Carpet and hard floor alike are swept by this outer layer of a robot vacuum's roller. Its core is a plastic tube 164.5 mm long that tapers from 23 mm across at one end to 19.6 at the other; the axis runs 20 mm over a level floor, under a hood that leaves a radius of 21 mm and in a guard's opening whose edges leave 20.7, on a light deck that can sink a little and rests its weight on the roller. The layer turns at 1200 rpm with up to 0.2 N m in a jam, meets grit, hair and damp, and is made 50,000 times a year.

The part must bend on the floor millions of times and grip the core without slipping. Pressed rubber does both, as one sleeve with its blades.

The bore follows the core's taper, 0.5 mm smaller in diameter, so the sleeve is pushed on from the narrow end and holds by its own stretch. The sleeve is 25.4 mm across outside.

Five blades are moulded 40 mm across. The stretch over the core pushes their tips out by 0.2 mm, so they press lightly on a level floor and keep 0.8 mm to the hood and 0.45 mm to the guard's edges. Where the deck sinks, they bend. Each stands 7.3 mm free of the sleeve and thins from 2 mm at its root to a 1.2 mm tip, which spreads the bend along it, though the root is still strained most. In sharp corners there, so many bends could start tears, so both sides of each root have a 1 mm radius that runs out into the sleeve.

The blades are chevrons, turned by 12° at mid-length. Each therefore lands on the floor over 12° of turn, not along its whole length at once, which evens out the knocking. The mould parts at the chevrons' points, and each half turns by 12° as it draws off the slanting blades.

CAD program (build123d, mm):

```python
"""Roller blades. A rubber sleeve with chevron blades, which the floating deck's weight bends on the floor."""

from math import radians, tan
from build123d import *

DRAFT = 0.6
ROLLER_D = 40
ROLLER_X = (-88, 76.5)
ROLLER_BLADES = 5
ROOT_R = 1                                              # on both sides of each blade's root


def poly(*corners):
    """A closed outline through (x, y) corners; a third number rounds that corner."""
    face = Face(Wire.make_polygon([c[:2] for c in corners]))
    for x, y, r in (c for c in corners if len(c) > 2 and c[2] > 0):
        face = face.fillet_2d(r, [face.vertices().sort_by_distance((x, y, 0))[0]])
    return face if face.normal_at().Z > 0 else -face


def peg(x, y, z0, z1, d, draft=DRAFT, on=Plane.XY):
    """A round post, d across at z0."""
    start = Plane((x, y, z0), z_dir=(0, 0, z1 - z0))
    height = abs(z1 - z0)
    solid = Solid.make_cone(d / 2, d / 2 - height * tan(radians(draft)), height, start) if draft else Solid.make_cylinder(d / 2, height, start)
    return solid.moved(on.location)


def rod(x, y, z0, z1, d, on=Plane.XY):
    return peg(x, y, z0, z1, d, 0, on)


def cut(*solids):
    add(list(solids), mode=Mode.SUBTRACT)


ROLLER_L, CORE_D = ROLLER_X[1] - ROLLER_X[0], 23        # z runs along the axis, from the core's wide end

tip, middle = ROLLER_D / 2 - 0.02, ROLLER_L / 2
section = poly((12.2, -3), (13, -0.98, ROOT_R), (tip, -0.6), (tip, 0.6), (13, 0.98, ROOT_R), (12.2, 3))      # the rounded foot runs out into the sleeve
with BuildPart() as sleeve:
    stations = [section.rotate(Axis.Z, turn).moved(Pos(0, 0, z)).outer_wire() for z, turn in ((4, 0), (middle, 12), (ROLLER_L - 2, 0))]
    add(rod(0, 0, 1, ROLLER_L - 1, CORE_D + 2.4))
    add([Solid.make_loft(stations, ruled=True).rotate(Axis.Z, 360 * k / ROLLER_BLADES) for k in range(ROLLER_BLADES)])
    cut(peg(0, 0, 0, ROLLER_L, CORE_D - 0.5))

result = sleeve.part
```
